We need 400,000 small pinions a year, four for each toy drone. Each sits on a motor and drives a rotor's gear at 3.17:1.

Measure from the motor's front face. The knurled shaft is 1 mm in diameter and stands 4 mm proud; a boss round it, 2.6 mm across, is 0.6 mm high. The mating PA6 gear has 38 teeth, module 0.3, 20° pressure angle and a profile shift of -0.35. Its teeth lie between 1.45 and 3.45 mm, and it can drop by 0.35 mm. The centres are 7.54 mm apart. The pinion goes in already on its motor, and passes a 5.4 mm hole.

Peak torque is 0.96 mN·m, at up to 47,500 rpm. The gears run dry and open to dust.

A ratio of 3.17 against 38 teeth gives 12 teeth. A standard 12-tooth pinion is undercut; avoiding that takes a shift of (17 − 12) / 17 = 0.29, and this one has 0.35. The tip circle is then 4.4 mm, which passes the 5.4 mm hole.

Acetal runs dry against PA6, and tooth load is low: 0.96 / 1.8 = 0.53 N. At this volume it is injection moulded, with straight teeth and bore so that it draws cleanly.

It is 3 mm long. Pressed on until flush with the shaft's end, it covers 1 to 4 mm from the motor's face. That clears the boss by 0.4 mm and keeps the full width of the gear in mesh when the gear drops.

The bore is 0.95 mm for a press fit on the knurl, with a flared mouth to start it straight. About 1 mm of wall remains between bore and tooth roots.

The part in OpenSCAD (millimetres):

```openscad
// Pinion. Pressed on by a flat anvil, which stops on the end of the motor's shaft. Its flared end lies on z = 0, which is 1 mm above the motor's front face.

$fn = 96;

MODULE = 0.3;
PINION_Z = 12;
SHIFT = 0.35;
BACKLASH = 0.06;
MOTOR_SHAFT_D = 1;
PINION_W = 3;
PINION_PRESS = 0.05;

eps = 0.01;

function at(r, a) = [r * cos(a), r * sin(a)];

// In radians, from an angle in degrees.
function involute(a) = tan(a) - a * PI / 180;

// A solid of revolution about z from (radius, z) points.
module turned(profile) {
    rotate_extrude() polygon(profile);
}

// The outline of an involute spur gear of 20 degrees, with a tooth on +x.
module toothed(teeth, shift) {
    pressure = 20;
    pitch_r = MODULE * teeth / 2;
    base = pitch_r * cos(pressure);
    root = pitch_r + MODULE * (shift - 1.25);
    tip = pitch_r + MODULE * (shift + 1);

    // Half of a tooth's angle at radius r.
    function half(r) = 180 / PI * (
        (MODULE * (PI / 2 + 2 * shift * tan(pressure)) - BACKLASH / 2) / (2 * pitch_r)
        + involute(pressure) - involute(acos(min(base / r, 1))));

    start = max(base, root);
    steps = 12;
    radii = [for (i = [0:steps]) start + (tip - start) * i / steps];

    circle(root);
    for (k = [0:teeth - 1])
        rotate(k * 360 / teeth)
            polygon(concat(
                [[0, 0]],
                [for (i = [0:steps]) at(radii[i], -half(radii[i]))],
                [[tip, 0]],
                [for (i = [steps:-1:0]) at(radii[i], half(radii[i]))]
            ));
}

r = (MOTOR_SHAFT_D - PINION_PRESS) / 2;

difference() {
    linear_extrude(PINION_W) toothed(PINION_Z, SHIFT);
    turned([
        [0, -eps], [r + 0.2, -eps], [r + 0.2, 0], [r, 0.3],
        [r, PINION_W + eps], [0, PINION_W + eps]
    ]);
}
```
